- Braces an upper corner of a vanity case, level with its top edge, where a stone slab lies. Four per vanity, 4,000 a year; one part should serve all four corners.
- Datum: the corner where the inner faces of the two walls would meet at 90 degrees.
- A post and a door stile fill that corner, up to 55 mm along one wall and 50 mm along the other.
- Fixing points in both walls: 176 mm from the corner, 9 mm below the top edge.
- A faucet nut, 48 mm across, is centred 216 mm along the rear wall and 43 mm out from it.
- Load: up to 400 N sideways when a leg is knocked, or about 570 N along a diagonal.
- Steamy air, no direct water.

The corner itself is occupied, so the brace has to bridge it. A strip 34 mm wide runs at 45 degrees and clears the stile's corner by 12 mm. At each end a 12 mm thick lug lies along the wall out to 192 mm, and it passes the faucet nut by 15 mm.

In solid wood at least one lug would have short grain and could snap off. Plywood has grain both ways, and the router can nest the shape in 18 mm sheet. The diagonal carries 570 N on 34 x 18 mm, under 1 MPa.

Each end offers a glue face 70 x 18 mm and one countersunk 4 mm hole at 176 mm, whose screw clamps the joint. The inside corners have a 6 mm radius for the cutter. The shape is symmetrical about the diagonal, so it fits left, right, front and back.

CAD program (CadQuery, mm):

```python
"""Corner block."""

import math
import cadquery as cq

BOARD = 18
THIN = 12
RELIEF_R = 6
BRACE_IN, BRACE_OUT, BRACE_END, BRACE_SCREW = 122, 170, 192, 176  # corner blocks, along each wall
CLEAR = 4
SINK = 7
RIGHT = "YZ"
BACK = "ZX"

BRACE_SCREWS = [(BACK, (BRACE_SCREW, THIN, 0)), (RIGHT, (THIN, BRACE_SCREW, 0))]

half = [(BRACE_IN, 0), (BRACE_END, 0), (BRACE_END, THIN), (BRACE_OUT - THIN, THIN)]
block = (
    cq.Workplane("XY")
    .polyline(half + [(y, x) for x, y in reversed(half)])
    .close()
    .extrude(BOARD / 2, both=True)
    .edges("|Z")
    .filter(lambda e: math.isclose(e.Center().x + e.Center().y, BRACE_OUT, abs_tol=1e-4))
    .fillet(RELIEF_R)
)
for face, point in BRACE_SCREWS:
    block = (
        block.copyWorkplane(cq.Workplane(face, origin=point))
        .pushPoints([(0, 0)])
        .cskHole(CLEAR, SINK, 90, THIN)
    )

result = block
```
